Four feet join a welded aluminium stretcher basket to upright studs on a vehicle. From the stud's axis and the top of the 28 mm ring on which the foot rests, the stud is 17.9 mm thick and takes a 5 mm cross pin 12.2 mm up, whose 9 mm shoulder stops 22.8 mm from the axis against the foot's end; the basket's tube, 28.6 mm in diameter, runs crosswise with its axis 57 mm behind and 56 above. One foot may carry 1000 N down, the basket is lifted off often and by hand, and 160 feet are needed a year.

The foot is an angle whose toe reaches forward from under the tube to the stud. It is milled from 6061-T6 plate, which welds to the tube. Toe and upright are 45 mm wide and 9.5 thick. The upright, whose middle lies 61.8 mm behind the stud's axis, is stressed most: 1000 N × 61.8 mm on 681 mm³, with 2 MPa of plain compression, gives 93 MPa. Even where the weld softens it, 6061 yields only at about 105. The toe's thickness also ends 0.2 mm under the cross pin.

At the top the upright widens from 9.5 to 19 mm and is hollowed to the tube's radius. This saddle wraps about 84° of the tube, so the weld runs along two edges 45 mm long.

Welding pulls the basket out of true, so the 18.5 mm hole is drilled in a jig afterwards, and all four feet then drop over their studs with 0.6 mm of play. The toe's end is rounded at 22.5 mm, just inside the pin's shoulder. But it is milled before the hole is drilled: where the hole lands more than 0.3 mm nearer the tube, the end holds the shoulder off and the pin may not latch. So after drilling, any end that stands further out is filed back to 22.5 mm from the hole's axis, which leaves 13.25 mm between the hole's edge and the end. The model's notes call for this filing.

The model, in FreeCAD:

```python
"""Basket foot. Its hole is drilled in a jig after welding, so that the four of them meet the studs.
Then a toe that ends more than 22.5 from the hole's axis is filed back to 22.5, so that the cross pin can latch.

z = 0 is the top of the ring, y = 0 the back of the upright; +y points forward, and the stud's axis is at y = 66.5.
"""

import math

import FreeCAD as App
import Part
from FreeCAD import Vector

STRAP = 9.53
DECK_Z = 450
COUPLING_YS = (-186, 364)
SLEEVE_HIGH = 54
FOOT_HOLE = 18.5
TUBE_D = 28.575
RUNNER_Z = 560
RIB_YS = (-129, 421, 633)
STRAP_W = 45
STRAP_R = 6
SADDLE_FROM, SADDLE_TO = 19, 33  # over these heights a foot widens to a saddle for its weld


def bent_angle(t, r, foot, rise):
    """Section of a square angle with a round heel: the heel at the origin, the foot along +y, the upright along +z."""
    c = r + t  # both bends have their centre at (c, c)
    inner = c - r * math.sqrt(0.5)
    outer = c - c * math.sqrt(0.5)
    bend = Part.Arc(Vector(0, c, t), Vector(0, inner, inner), Vector(0, t, c))
    heel = Part.Arc(Vector(0, 0, c), Vector(0, outer, outer), Vector(0, c, 0))
    edges = [
        Part.LineSegment(Vector(0, c, 0), Vector(0, foot, 0)).toShape(),
        Part.LineSegment(Vector(0, foot, 0), Vector(0, foot, t)).toShape(),
        Part.LineSegment(Vector(0, foot, t), Vector(0, c, t)).toShape(),
        bend.toShape(),
        Part.LineSegment(Vector(0, t, c), Vector(0, t, rise)).toShape(),
        Part.LineSegment(Vector(0, t, rise), Vector(0, 0, rise)).toShape(),
        Part.LineSegment(Vector(0, 0, rise), Vector(0, 0, c)).toShape(),
        heel.toShape(),
    ]
    return Part.Face(Part.Wire(edges))


FOOT_Z = DECK_Z + SLEEVE_HIGH


def strap(z, reach, hole):
    """An angle that is welded under a tube, its inner face below the tube's axis; its toe points along +y to a hole at reach from that face."""
    section = bent_angle(STRAP, STRAP_R, STRAP + reach, RUNNER_Z - TUBE_D / 2 - z)
    section.translate(Vector(-STRAP_W / 2, 0, 0))
    angle = section.extrude(Vector(STRAP_W, 0, 0))
    centre = Vector(0, STRAP + reach, 0)
    toe = Part.makeCylinder(STRAP_W / 2, STRAP, centre, Vector(0, 0, 1), 180)
    angle = angle.fuse(toe).removeSplitter()
    return angle.cut(Part.makeCylinder(hole / 2, STRAP, centre))


rise = RUNNER_Z - FOOT_Z
foot = strap(FOOT_Z, RIB_YS[0] - COUPLING_YS[0], FOOT_HOLE)

points = [
    (0, STRAP + STRAP_R),
    (STRAP, STRAP + STRAP_R),
    (STRAP, SADDLE_FROM),
    (2 * STRAP, SADDLE_TO),
    (2 * STRAP, rise),
    (0, rise),
]
outline = Part.makePolygon([Vector(-STRAP_W / 2, y, z) for y, z in points + points[:1]])
saddle = Part.Face(outline).extrude(Vector(STRAP_W, 0, 0))
corner = Vector(0, STRAP, SADDLE_FROM)
saddle = saddle.makeFillet(STRAP_R, [e for e in saddle.Edges if e.CenterOfMass.distanceToPoint(corner) < 0.01])

foot = foot.fuse(saddle).removeSplitter()
tube = Part.makeCylinder(TUBE_D / 2, STRAP_W, Vector(-STRAP_W / 2, STRAP, rise), Vector(1, 0, 0))
foot = foot.cut(tube).removeSplitter()

result = foot
Part.show(result)
```
